One side of the parallelogram that keeps a palletizer's gripper level is a rod between a fixed mast and a plate at the elbow.

- Pin centres: 900 mm apart, parallel.
- Foot: the mast offers a tongue 38 thick with a 38 mm end radius, containing the bearings. The pin goes through both sides of it and grips 76 overall.
- Top: the bearings are in the elbow plate, on one side only, their middle 42 mm from the rod's mid-plane. The rod has 42 mm of the pin's length, centred on the same plane as the foot.
- Both pins are 36 mm where the rod holds them, with a 62 mm flange and four M5 on a 48 circle. Only in the foot's far cheek is the pin 30 mm, inside a bush of 36 mm.
- The rod swings from 20° back to 70° forward.
- Worst load: 10.5 kN in compression, when the forearm is driven against its stop.
- Make 300 a year.

Buckling is the first thing to check on a 900 mm strut. The shank is 52 x 38 with pockets that leave a 16 mm web between two 11 mm flanges. About its weaker axis that gives 111,000 mm⁴ and a buckling load near 230 kN, over twenty times the need. Bending takes more of the strength: the top's bearings sit 42 mm to one side, so 10.5 kN bends the shank with up to 440 N m. With the thrust that makes about 84 MPa, and EN-GJS-500-7 yields at 320, nearly four times as much. So strength doesn't set the section; sound casting and stiffness do. Ductile iron also survives a knock that would crack grey iron.

At the foot a fork with 17 mm cheeks straddles the tongue with 2 mm each side. The casting comes solid there and the 42 mm slot is milled, which is truer than a core. Its floor lies 48 from the pin, clearing the tongue's 38 radius through the whole swing. The top is a plain eye, 42 thick. Both 36 mm seats are bored in one set-up, because their distance and parallelism are what keep the gripper level.

The model, in CadQuery:

```python
"""Rear rod. It lies along X, with the foot's pin at the origin and the top at +X; z = 0 is its mid-plane, and the pins' flanges sit on the +Z side."""

import math
import cadquery as cq

LOWER_ARM = 900
DRAFT = 1.2
POINT = math.tan(math.radians(90 - 140 / 2))  # of a carbide drill
PITCH = 0.8  # M5
TAP_DRILL = 4.2
CLEAR = 5.5


def polar(r, angle, about=(0, 0)):
    return about[0] + r * math.cos(math.radians(angle)), about[1] + r * math.sin(math.radians(angle))


def ring(pcd, count, start=0, about=(0, 0)):
    return [polar(pcd / 2, start + k * 360 / count, about) for k in range(count)]


def oblong(length, width, r):
    return cq.Sketch().rect(length, width).vertices().fillet(r)


PIN_GRIP = 76
EYE_W = 42
CHEEK = 17
STEP_D = 36
FORK_GAP = PIN_GRIP - 2 * CHEEK

ELBOW = (LOWER_ARM, 0)
ROD_W, ROD_T, ROD_WEB, FORK_ROOT = 52, 38, 16, 48


def rod_panel(x0, x1):
    """The pockets that leave a rod an I-section, one from each side."""
    mouth = ROD_T / 2 + 0.5
    return (
        cq.Workplane("XY", origin=((x0 + x1) / 2, 0, -mouth))
        .placeSketch(oblong(x1 - x0, 30, 8))
        .extrude(mouth - ROD_WEB / 2, taper=DRAFT)
        .faces(">Z").edges().fillet(4)
        .mirror("XY", union=True)
    )


def rear_rod_casting():
    rod = (
        cq.Workplane("XY", origin=((60 + LOWER_ARM) / 2, 0, 0))
        .placeSketch(oblong(LOWER_ARM - 60, ROD_W, 10))
        .extrude(ROD_T / 2, taper=DRAFT)
        .faces(">Z").edges().fillet(4)
        .mirror("XY", union=True)
    )
    for x0, x1 in [(115, 444), (456, 845)]:
        rod = rod.cut(rod_panel(x0, x1))

    # the foot: a radius of 35 round the pin, and straight flanks to two corners of radius 12
    flank = math.asin((35 - 12) / math.hypot(78, 22)) - math.atan2(22, 78)
    s, c = math.sin(flank), math.cos(flank)
    foot = (
        cq.Workplane("XY")
        .moveTo(35 * s, -35 * c)
        .lineTo(78 + 12 * s, -22 - 12 * c)
        .tangentArcPoint((90, -22), relative=False)
        .lineTo(90, 22)
        .tangentArcPoint((78 + 12 * s, 22 + 12 * c), relative=False)
        .lineTo(35 * s, 35 * c)
        .threePointArc((-35, 0), (35 * s, -35 * c))
        .close()
        .extrude(PIN_GRIP / 2, taper=DRAFT)
        .mirror("XY", union=True)
    )
    eye = (
        cq.Workplane("XY", origin=(*ELBOW, 0))
        .circle(40)
        .extrude(EYE_W / 2, taper=DRAFT)
        .mirror("XY", union=True)
    )
    return rod.union(foot).union(eye)


fork = (
    cq.Workplane("XY")
    .box(FORK_ROOT + 60, 100, FORK_GAP)
    .edges("|Y").fillet(10)
    .translate(((FORK_ROOT - 60) / 2, 0, 0))
)
part = rear_rod_casting().cut(fork)

# an M5 thread 10 deep, with its tapping drill going on below
screw_depth = 10 + 3 * PITCH
screw = (
    cq.Workplane("XZ")
    .polyline([
        (0, 0.5),
        (2.5, 0.5),
        (2.5, -10),
        (TAP_DRILL / 2, -10),
        (TAP_DRILL / 2, -screw_depth),
        (0, -screw_depth - POINT * TAP_DRILL / 2),
    ])
    .close()
    .revolve(360, (0, 0, 0), (0, 1, 0))
)

# each pin's bore, and the threads for its flange
for at, near in [((0, 0), PIN_GRIP / 2), (ELBOW, EYE_W / 2)]:
    part = (
        part.copyWorkplane(cq.Workplane("XY", origin=(*at, near)))
        .cskHole(STEP_D, STEP_D + 2, 90)
    )
    for x, y in ring(48, 4, 45, at):
        part = part.cut(screw.translate((x, y, near)))

# holes to hold it on the mill
part = (
    part.copyWorkplane(cq.Workplane("XY", origin=(0, 0, ROD_WEB / 2)))
    .pushPoints([(130, 0), (430, 0), (830, 0)])
    .hole(CLEAR)
)

result = part
```
